Through this piece, the gears in a food processor's lid turn the tool in the jug below. Heights are from the table.

It is driven by a 40-tooth wheel, module 1.25, 20°, unshifted, 38.75 mm away, from 99 to 109 mm, and must turn 1.82 times as fast. The lid's floor has a seal for a 12 mm shaft from 84 to 87. Above it is a bearing up to 99, with a bore of 12.6 mm at the top, narrowing 0.6° a side; its top edge is a thrust face. A 12.3 mm bearing comes down from the roof to 101.9, in a boss 16 mm across.

The tool has a hexagonal socket, 10.3 mm across flats at its mouth, 82, narrowing 0.6° a side and closed at 52. Its flats end in 60° points. The lid is lowered with the tool at any angle, and the two must line up by themselves.

Steady load 0.25 N m, jam 0.88 N m, 440 rpm. The lower end touches food. We build 100,000 a year.

At 38.75 mm from a 40-tooth wheel, 22 teeth fit. I mould gear, journals and hexagon as one piece of food-grade acetal. The teeth and the sealing journal lie in the same mould half, so no parting line runs under the seal's lips.

The lower journal tapers from 12.3 mm at the gear to 12.0 at the seal, which gives draft and still the right size under the lips. The gear is dished from above, so the roof's bearing sits inside its rim, round a 12 mm stub.

The hexagon is 10 mm across flats and reaches down to 67 mm, 15 mm into the socket. Its corners end in points that slide off the socket's points and turn the tool into line. A round nose goes in first.

The core is hollow for even walls. At its thinnest, 9.3 mm outside and 5.2 inside, a jam gives about 6 MPa of shear.

The part in CadQuery (millimetres):

```python
"""Spindle."""

from math import acos, cos, degrees, pi, radians, sin, tan
import cadquery as cq

WALL = 2.2
DRAFT = 0.6
PLAY = 0.3
FLOOR_Z = 84
SPINDLE_SEAL = (12, 18, 3)
MODULE, PRESSURE, THINNING, FACE, WEB = 1.25, 20, 0.04, 10, 2.5
SPINDLE_T = 22
HIGH_Z = 99
STUB_Z = 113
JOURNAL_D = 12
HEX_AF, HEX_Z, NOSE_Z, GABLE = 10, (67, 83), 65, 60


def polar(r, angle):
    return r * cos(radians(angle)), r * sin(radians(angle))


def lean(height, angle=DRAFT):
    return height * tan(radians(angle))


SPINDLE_D = SPINDLE_SEAL[0] + 2 * lean(HIGH_Z - FLOOR_Z)  # the lower journal is drafted, and has the seal's size under its lips


def peg(d, root, tip):
    """A round boss or hole of diameter d at the height root, drafted toward the height tip."""
    height = abs(tip - root)
    cone = cq.Solid.makeCone(d / 2, d / 2 - lean(height), height, cq.Vector(0, 0, root), cq.Vector(0, 0, tip - root))
    return cq.Workplane(obj=cone)


def blend(part, z, radius):
    """Rounds the inside corners that run all round at the height z."""
    return part.edges("%CIRCLE").filter(lambda e: abs(e.Center().z - z) < 1e-3).fillet(radius)


def teeth(count, z):
    """The outline of an involute wheel with rounded roots at the height z, one tooth on +x."""
    pitch = MODULE * count / 2

    def flank(height, side, turn):
        r = pitch + height * MODULE
        angles = radians(PRESSURE), acos(min(1, pitch * cos(radians(PRESSURE)) / r))
        thickness = MODULE * pi / 2 - THINNING
        half = thickness / (2 * pitch) + tan(angles[0]) - angles[0] - tan(angles[1]) + angles[1]
        return polar(r, side * degrees(half) + turn)

    step = 360 / count
    wheel = cq.Workplane("XY", origin=(0, 0, z)).moveTo(*flank(-1, -1, 0))
    for k in range(count):
        turn = k * step
        wheel = (
            wheel.threePointArc(flank(-0.5, -1, turn), flank(-0.2, -1, turn))
            .threePointArc(flank(0.4, -1, turn), flank(1, -1, turn))
            .lineTo(*flank(1, 1, turn))
            .threePointArc(flank(0.4, 1, turn), flank(-0.2, 1, turn))
            .threePointArc(flank(-0.5, 1, turn), flank(-1, 1, turn))
            .threePointArc(polar(pitch - 1.3 * MODULE, turn + step / 2), flank(-1, -1, turn + step))
        )
    return wheel.close()


def inside_rim(count):
    return MODULE * (count - 2.6) - 2 * 2.6


def gables(mouth, way):
    """Six wedges that point the ends of a hexagon's corners or flats, so that spindle and tool turn each other into line; way: 1 up, -1 down."""
    half = lean(HEX_AF / 2 + PLAY, 30)
    wedge = (
        cq.Workplane("YZ", origin=(1, 0, 0))
        .polyline([(-half, mouth), (half, mouth), (0, mouth + way * lean(half, GABLE))])
        .close()
        .extrude(HEX_AF)
    )
    return [wedge.rotate((0, 0, 0), (0, 0, 1), 60 * k) for k in range(6)]


def make_spindle():
    spindle = teeth(SPINDLE_T, HIGH_Z + FACE).extrude(-FACE, taper=DRAFT)
    spindle = spindle.cut(peg(inside_rim(SPINDLE_T), HIGH_Z + FACE, HIGH_Z + WEB))
    spindle = spindle.union(peg(JOURNAL_D, HIGH_Z + WEB, STUB_Z)).edges(">Z").chamfer(0.6)
    spindle = spindle.union(peg(SPINDLE_D, HIGH_Z, HEX_Z[1] - 1)).edges("<Z").chamfer(1.2)

    hexagon = (
        cq.Workplane("XY", origin=(0, 0, HEX_Z[1] + 1))
        .polygon(6, HEX_AF / cos(radians(30)))
        .extrude(HEX_Z[0] - HEX_Z[1] - 1, taper=DRAFT)
    )
    spindle = spindle.union(hexagon)
    for wedge in gables(HEX_Z[0], 1):
        spindle = spindle.cut(wedge.rotate((0, 0, 0), (0, 0, 1), 30))

    spindle = spindle.union(peg(HEX_AF - PLAY, HEX_Z[1], NOSE_Z)).edges("<Z").chamfer(1.5)
    spindle = spindle.cut(peg(JOURNAL_D - 2 * WALL, STUB_Z, HEX_Z[1] + WALL))
    spindle = spindle.cut(peg(HEX_AF - 2 * WALL, HEX_Z[1] + WALL, NOSE_Z + WALL))
    return blend(spindle, HIGH_Z + WEB, 0.6)


result = make_spindle()
```
